- 60 a year, one for each survey drone.
- Job: close the rear of the electronics bay and carry the two sockets into which the battery packs are plugged.
- Datum: middle of the inner face, x along, y up, z outward.
- Sockets: centred at x = ±42, y = 0. Each has a body 33 × 15 mm that reaches inward, and an outer flange 52 × 19 × 3 mm with screws 22 mm either side of its centre.
- Body plates at y = ±28, 1.5 mm thick, have 3.4 mm holes at x = ±42, z = -4.
- All screws are 2.9 × 9.5 mm tapping screws.
- Metal blocks limit the length to x = ±90.5 at the inner face, and close in at 45° behind it.
- Load: allow 100 N by hand on a plug, in or out.
- Rain and dust to IP43. It slides out with both plates fitted.

Plug forces are the only real load, so their path to the plates should be short. The plate screws sit at the same x as the sockets. Bosses directly above and below each socket therefore take the 100 N, and the thin wall between hardly bends.

The cover is PA12, printed from nylon powder, since 60 a year justify no mould. The wall is 1.6 mm. Behind each socket a pad 53 × 23 mm brings it to 6.6 mm, enough for the 6.5 mm of screw that remains below the socket's flange. The openings are 33.4 × 15.4 mm, 0.2 mm clear all round, and the flange covers that gap.

The wall is 55.6 mm high, to slide between plates 56 mm apart. The four bosses end flush with the wall, 0.2 mm short of each plate. If they reached the plates, they would measure 56 mm across and have no clearance, and a print that comes out 0.3 mm over size would bind; at 55.6 mm it still has 0.1 mm to spare. The screws draw the thin plates on to the bosses. There are no vents on this side.

The part in build123d (millimetres):

```python
"""Rear cover."""

from build123d import *

BODY_H = 56  # between the plates
COVER_L = 180
COVER_T = 1.6
COVER_SCREW_X, COVER_BOSS, COVER_BOSS_H = 42, 8, 11  # bosses for two screws through each plate
TAPPING_PILOT = 2.3
INLET_X, INLET_W, INLET_H, INLET_SCREW = 42, 33, 15, 22  # QS8 panel sockets in the rear cover, both the same way round
TOP = (Align.CENTER, Align.CENTER, Align.MAX)


def sink(d, depth, lead=0.0):
    """A hole down from the current locations, with a lead-in."""
    Cylinder(d / 2, depth, align=TOP, mode=Mode.SUBTRACT)
    if lead:
        Cone(d / 2, d / 2 + lead, lead, align=TOP, mode=Mode.SUBTRACT)


def facing(origin, normal):
    return Plane(origin, z_dir=normal).location


def cover_blank():
    """A side wall, outside toward +z, with a stiffening rim and four bosses behind. It slides out sideways between the plates."""
    height = BODY_H - 0.4
    with BuildPart() as cover:
        with BuildSketch():
            Rectangle(COVER_L, height)
        extrude(amount=COVER_T)
        with BuildSketch():
            with Locations((0, (height - COVER_T) / 2), (0, (COVER_T - height) / 2)):
                Rectangle(COVER_L - 12, COVER_T)
        extrude(amount=-4)
        with Locations(*[facing((x, side * height / 2, -COVER_BOSS / 2), (0, side, 0)) for x in (COVER_SCREW_X, -COVER_SCREW_X) for side in (1, -1)]):
            Box(COVER_BOSS, COVER_BOSS, COVER_BOSS_H, align=TOP)
            sink(TAPPING_PILOT, COVER_BOSS_H)
    return cover.part


with BuildPart() as cover:
    add(cover_blank())
    with Locations((INLET_X, 0), (-INLET_X, 0)):
        Box(2 * INLET_SCREW + 9, INLET_H + 8, 5, align=TOP)
        Box(INLET_W + 0.4, INLET_H + 0.4, 12, mode=Mode.SUBTRACT)
        with Locations((INLET_SCREW, 0, COVER_T), (-INLET_SCREW, 0, COVER_T)):
            sink(TAPPING_PILOT, COVER_T + 5)

result = cover.part
```
